A steel neck post has the same flange at both ends of its thick middle. The lower one fixes it to a deck; the upper one carries a plastic gown and locates the head. The datum is the post's axis.
- The post is 40 mm in diameter where the flange sits, against a shoulder of 48.3 mm.
- Mating parts have holes for four M5 screws on an 80 mm circle, at 45 degrees to the front.
- A 4 mm pin, 40 mm behind the axis, must sit firmly in the upper flange and line up with the post's other features.
- Worst load: 28 N m of bending between post and deck.
- The gown leaves a space 110 mm across.
- Indoors.
- Two on each post, four a year.

If the holes were finished first, each flange would have to be clocked at the weld and would then move with its heat. So this is laser-cut from 5 mm S235 as a plain ring, 96 mm outside and 40.4 mm inside. It drops over the post, seats square on the shoulder and is welded. Only then are both flanges drilled in line, tapped and reamed in one jig.

The bending pulls at most 28 / 0.0566 / 2 = 247 N on a screw. Five millimetres of plate gives an M5 thread six turns, ample for that. From the shoulder to the screw is 16 mm, and a 30 mm wide strip there sees 247 x 16 / 125 = 32 MPa.

The pin's hole is reamed to 3.98 mm for a press fit. Outside the threads, 5.5 mm of steel remains. Both flanges get the same holes, so they stay one part.

The model, in CadQuery:

```python
"""Neck flange. Welded on as a plain ring; its holes are drilled after, in line with the other flange's."""

import math
import cadquery as cq

PLATE_T = 5
POST_D = 40
POST_FIT = 0.4
FLANGE_D = 96
FLANGE_PCD = 80
FLANGE_ANGLES = (225, 315, 45, 135)
FLANGE_HOLES = [(FLANGE_PCD / 2 * math.cos(math.radians(a)), FLANGE_PCD / 2 * math.sin(math.radians(a))) for a in FLANGE_ANGLES]
NECK_PIN_SEAT = 3.98
NECK_PIN_Y = 40

flange = (
    cq.Workplane("XY")
    .circle(FLANGE_D / 2)
    .circle((POST_D + POST_FIT) / 2)
    .extrude(PLATE_T)
)
flange = flange.cut(
    cq.Workplane("XY").pushPoints(FLANGE_HOLES).circle(2.5).extrude(PLATE_T)  # M5
)
flange = flange.cut(
    cq.Workplane("XY").center(0, NECK_PIN_Y).circle(NECK_PIN_SEAT / 2).extrude(PLATE_T)
)

result = flange
```
